A 98 kg spraying drone stands on two of these skids, 800 a year, and lands on farm ground with up to twice its weight, 481 N on each of four feet. Measured in the skid's own plane, whose top leans 13 degrees inward from upright, from the middle of the line through its feet's centres, 22 mm above the ground: the ends enter sockets of 25.2 mm bore, 36 mm deep, with end faces at ±299 and 332 high and axes splayed outward 11.6 degrees going down. An M5 bolt crosses each socket in that plane, 20 mm from the end. From each leg a crossbar runs level to the other skid, square to the line of the feet; its joint grips 40 mm of straight leg centred 184 mm from the end, with a 5 mm peg square to leg and crossbar, and rubber feet 40 mm long sit at ±245 on that line. Spray and mud reach all of it.

The sockets call for 25 mm tube, and I choose a 2 mm wall. Its section modulus is 770 mm3. The foot's 481 N acts 100 mm inside the knee, and the lean adds a little sideways, so the knee sees about 65 MPa. That leaves room for a landing on two feet.

One continuous tube makes both legs and the skid, with no joint near the ground. All eight bends have a 50 mm radius, so one set of tooling does them. The outer skin stretches 12.5 / 50 = 25%, too much for hardened 6061, so the tube is bent in the softer T4 temper on a mandrel and aged afterwards.

The knee lies at ±345 and leaves about 215 mm of straight leg for the crossbar joint. Each foot has 63 mm of straight tube. Between the feet the tube rises 80 mm, to clear stones and stubble. The cross holes, 5.5 and 5.2 mm, are drilled in a jig after ageing, and the loop is anodised. Spray that creeps in past the bolts and pegs would stand in the two low runs at the feet, so each run has a 4 mm drain in its underside at ±216, just inside the rubber foot. The drains are turned 13 degrees from the skid's plane, which puts them at the lowest point of the leaning tube, and are drilled with the cross holes.

CAD program (CadQuery, mm):

```python
"""Landing loop."""

import math
import cadquery as cq

SIDES = (-1, 1)
CLEAR = {3: 3.4, 4: 4.5, 5: 5.5, 6: 6.6}  # clearance holes
LEG_D, LEG_WALL, LEG_BEND_R, LEG_LEAN = 25, 2, 50, 13
LOOP = ((299, 332), (345, 108), (306, 0), (185, 0), (115, 80))
LEG_BOLT_AT = 20
BAR_DOWN = 184
TEE_PEG_D = 5
DRAIN_D, DRAIN_AT = 4, 216  # one in each low run, just inside the rubber foot


def sin(angle):
    return math.sin(math.radians(angle))


def cos(angle):
    return math.cos(math.radians(angle))


def whole(half):
    """A symmetric outline from its right half."""
    return [*half, *((-x, y) for x, y in reversed(half))]


def loop_holes():
    """Cross holes for the sockets' bolts and the tees' pegs."""
    bar = cq.Vector(0, sin(LEG_LEAN), -cos(LEG_LEAN))  # level, as the loop leans
    holes = []
    for side in SIDES:
        end, knee = (cq.Vector(side * x, y, 0) for x, y in LOOP[:2])
        down = (knee - end).normalized()
        holes.append((end + down * LEG_BOLT_AT, down.cross(cq.Vector(0, 0, 1)), CLEAR[5]))
        holes.append((end + down * BAR_DOWN, bar.cross(down), TEE_PEG_D + 0.2))
    return holes


points = [cq.Vector(x, y, 0) for x, y in whole(LOOP)]
path = cq.Wire.makePolygon(points).fillet(LEG_BEND_R)
loop = (
    cq.Workplane(cq.Plane(points[0], normal=points[1] - points[0]))
    .circle(LEG_D / 2)
    .circle(LEG_D / 2 - LEG_WALL)
    .sweep(path)
)

for place, axis, d in loop_holes():
    loop = loop.cut(cq.Workplane(cq.Plane(place, normal=axis)).circle(d / 2).extrude(0.6 * LEG_D, both=True))

for side in SIDES:  # straight down as the skid leans
    down = cq.Plane((side * DRAIN_AT, 0, 0), xDir=(1, 0, 0), normal=(0, -cos(LEG_LEAN), -sin(LEG_LEAN)))
    loop = loop.cut(cq.Workplane(down).circle(DRAIN_D / 2).extrude(LEG_D))

result = loop
```
